A prosthetic hand plugs into this receiver in the end of the forearm; 300 a year. Depths are from its front face. The hand's spigot is 29.94 mm across with an O-ring at 4, steps down to 28.6 between 9.5 and 10.7, and ends at 19. Eight M4 x 9 ball plungers must click into its dimples at 13.5. An electrical plug with an M8 x 0.75 thread, 6 long, stands on the axis. In front a ring, centred on 47 mm, is held by M2.5 screws at x ±6.7, y ±19.8, with x toward the palm. The forearm's bore is 47.2 mm, with M2.5 screws at 50 degrees either side of x, 6 and 22.5 deep. A battery cradle is screwed on behind, M2.5 at (14.5, -10) and (-14.5, 10), and needs the room beyond 26. The hand bends the joint with 17 N m and twists it with 3.8.

Everything centres on one axis, so the receiver is turned, with the bore and the 46.98 mm round for the ring made in one chucking. 7075 holds the small threads and stays light.

The bore is 30 mm where the seal runs and 28.8 round the spigot's end, with a chamfered mouth to lead the O-ring in. It stops at 20 mm, 1 mm behind the spigot. The 6 mm floor that remains takes the electrical plug's thread, for 26 mm in all.

Between 9 and 19 mm deep the outside is cut to a 38 mm waist, which saves 17 g. The plungers sit there in 4.6 mm of wall, and their ends stay within the 47 mm outline. The lands on either side hold the forearm's screws. Their middles are 18 mm apart, so 17 N m become a couple of about 940 N in the forearm's bore. The M2.5 threads are 5.5 mm deep; the front radial ones end about 2 mm short of the seal's bore.

The model, in FreeCAD:

```python
"""Wrist receiver. z points to the hand and starts at the ring's front, so the receiver's front face is at -8 and its back at -34."""

import FreeCAD as App
import Part
from FreeCAD import Vector

RUN = 0.04
PLUNGER_D = 4
RING_L = 8
PLUG_D = 30
TRACK_STEP = (-18.7, -17.5)
TRACK_BORE = 28.8
WRIST_DETENT_X = -21.5
WRIST_PLUNGERS = 8
RING_SCREWS = [(x, y) for x in (-6.7, 6.7) for y in (-19.8, 19.8)]
RECEIVER_D, RECEIVER_L, RECEIVER_FLOOR, WAIST_D, WAIST_X = 47, 26, -28, 38, (-27, -17)
RECEIVER_END = -RING_L - RECEIVER_L
RECEIVER_SCREWS = [(turn, x) for turn in (-50, 50) for x in (-14, -30.5)]  # on the palm side; with them out, wrist, battery and power board slide from the forearm
RECEIVER_TAP = 5.5
COAX_D = 8
CRADLE_SCREWS = [(-10, -14.5), (10, 14.5)]
X, Y, Z = Vector(1, 0, 0), Vector(0, 1, 0), Vector(0, 0, 1)
RECEIVER_MOUTHS = [App.Placement(Vector(), App.Rotation(Z, turn)) * App.Placement(Vector(RECEIVER_D / 2, 0, x), App.Rotation(Y, 90))
                   for turn, x in RECEIVER_SCREWS]


def half_section(*points):
    """Radius and height of a turned piece."""
    corners = [Vector(radius, 0, height) for radius, height in points]
    return Part.Face(Part.makePolygon(corners + corners[:1]))


def round_track(radius, count):
    """Places round the wrist at its detents, with z toward the axis."""
    return [App.Placement(Vector(), App.Rotation(Z, i * 360 / count)) * App.Placement(Vector(radius, 0, WRIST_DETENT_X), App.Rotation(Y, -90))
            for i in range(count)]


r, bore, waist = (RECEIVER_D - RUN / 2) / 2, PLUG_D / 2, WAIST_D / 2
receiver = half_section((COAX_D / 2, RECEIVER_END), (r - 0.6, RECEIVER_END), (r, RECEIVER_END + 0.6),
                        (r, WAIST_X[0]), (waist, WAIST_X[0]), (waist, WAIST_X[1]), (r, WAIST_X[1]), (r, -RING_L - 0.3), (r - 0.3, -RING_L),
                        (bore + 0.5, -RING_L), (bore, -RING_L - 1), (bore, TRACK_STEP[0] + 0.3), (TRACK_BORE / 2, TRACK_STEP[0] - 0.3),
                        (TRACK_BORE / 2, RECEIVER_FLOOR), (COAX_D / 2, RECEIVER_FLOOR)).revolve(Vector(), Z, 360)

screws = [App.Placement(Vector(x, y, -RING_L), App.Rotation()) for x, y in RING_SCREWS]
screws += RECEIVER_MOUTHS
screws += [App.Placement(Vector(-z, y, RECEIVER_END), App.Rotation(X, 180)) for y, z in CRADLE_SCREWS]
for place in screws:
    thread = Part.makeCylinder(2.5 / 2, RECEIVER_TAP, Vector(), -Z)  # M2.5
    drill = Part.makeCylinder(2.05 / 2, RECEIVER_TAP + 0.9, Vector(), -Z)
    receiver = receiver.cut(thread.transformed(place.toMatrix()))
    receiver = receiver.cut(drill.transformed(place.toMatrix()))

length = WAIST_D - TRACK_BORE + 1
for place in round_track(waist, WRIST_PLUNGERS):
    plunger = Part.makeCylinder(PLUNGER_D / 2, length, Vector(0, 0, -length / 2))  # M4
    receiver = receiver.cut(plunger.transformed(place.toMatrix()))

result = receiver.removeSplitter()
Part.show(result)
```
